Air hoses of 6 mm and sensor cables of 5 mm run beneath the flat top plate of a robot gripper and have to be held in order where they turn toward the moving drives. One guide takes up to four lines side by side. It mounts against the plate's underside on two M5 threads 52 mm apart, 11.4 mm deep. The cables come with 15 mm plugs already moulded on, so they can't be threaded through a closed hole. Lines may slide a little lengthwise but must not chafe or drop out as the robot moves. The site is indoors and dusty; 200 guides a year.

Since plugs can't pass a closed hole, I make a comb: slots open at the top, into which the lines are laid sideways. The plate itself closes them once the guide is screwed up, so there is no separate lid.

Four slots, 7 mm wide and 10 mm apart, lie between the two screws. They give a 6 mm hose 1 mm of play, so it isn't pinched. Each is 13.5 mm deep with a round floor, and 2.5 mm of material remains below. Square edges on the long faces of the block would chafe the lines as they bend toward the drives, so I round the slots' edges there to 1 mm, floor included; the 3 mm walls between the slots keep 1 mm of flat face.

The block is 66 × 12 × 16 mm with 3 mm corner radii and plain 5.5 mm screw holes. An M5 × 25 screw then reaches 9 mm into the plate. The loads are only those of the lines, and PA12 is tough and smooth enough to let them slide. Printing needs no tool for this number.

The part in build123d (millimetres):

```python
"""Hose guide. A comb: hoses and cables are laid in its slots, plugs and all, and the flange plate closes them."""

import math
from functools import cache
from build123d import *

CLEARANCE = {4: 4.5, 5: 5.5, 6: 6.6, 8: 9, 10: 11}
DRILL_POINT = 140
HOSE_D = 6
GUIDE_L = 66
GUIDE_T = 12
GUIDE_H = 16
GUIDE_DROP = 10
GUIDE_SCREW_Y = 26
GUIDE_Y = (-15, -5, 5, 15)
GUIDE_EDGE_R = 1  # on the slots' edges, where the lines bend
UP = (0, 0, 1)


def facing(way, point):
    """A place at point whose z points along way."""
    return Plane(origin=point, z_dir=way).location


@cache
def turned(*profile):
    """A solid of revolution about Z from (diameter, z) corners."""
    with BuildPart(mode=Mode.PRIVATE) as part:
        with BuildSketch(Plane.XZ):
            with BuildLine():
                Polyline([(d / 2, z) for d, z in profile], close=True)
            make_face()
        revolve(axis=Axis.Z)
    return part.part


def point_depth(d):
    return d / 2 / math.tan(math.radians(DRILL_POINT / 2))


def drilled(d, depth, through=False):
    return turned((0, 0), (d, 0), (d, -depth), (0, -depth - (0 if through else point_depth(d))))


def holes(form, way, points):
    """Cuts form into the open part at each point, from the face that looks along way."""
    with Locations(*[facing(way, p) for p in points]):
        add(form, mode=Mode.SUBTRACT)


with BuildPart() as guide:
    with BuildSketch():
        RectangleRounded(GUIDE_T, GUIDE_L, 3)
    extrude(amount=-GUIDE_H)
    with BuildSketch(Plane.YZ):
        with Locations(*[(y, 0) for y in GUIDE_Y]):
            SlotCenterToCenter(2 * GUIDE_DROP, HOSE_D + 1, rotation=90)
    extrude(amount=GUIDE_T, both=True, mode=Mode.SUBTRACT)
    fillet([e for e in guide.edges() if abs(e.center().X) > GUIDE_T / 2 - 0.01 and abs(e.center().Y) < GUIDE_SCREW_Y
            and 1 - GUIDE_H < e.center().Z < -1], GUIDE_EDGE_R)  # walls and floors of the slots, on both long faces
    holes(drilled(CLEARANCE[5], GUIDE_H, True), UP, [(0, s * GUIDE_SCREW_Y, 0) for s in (-1, 1)])

result = guide.part
```
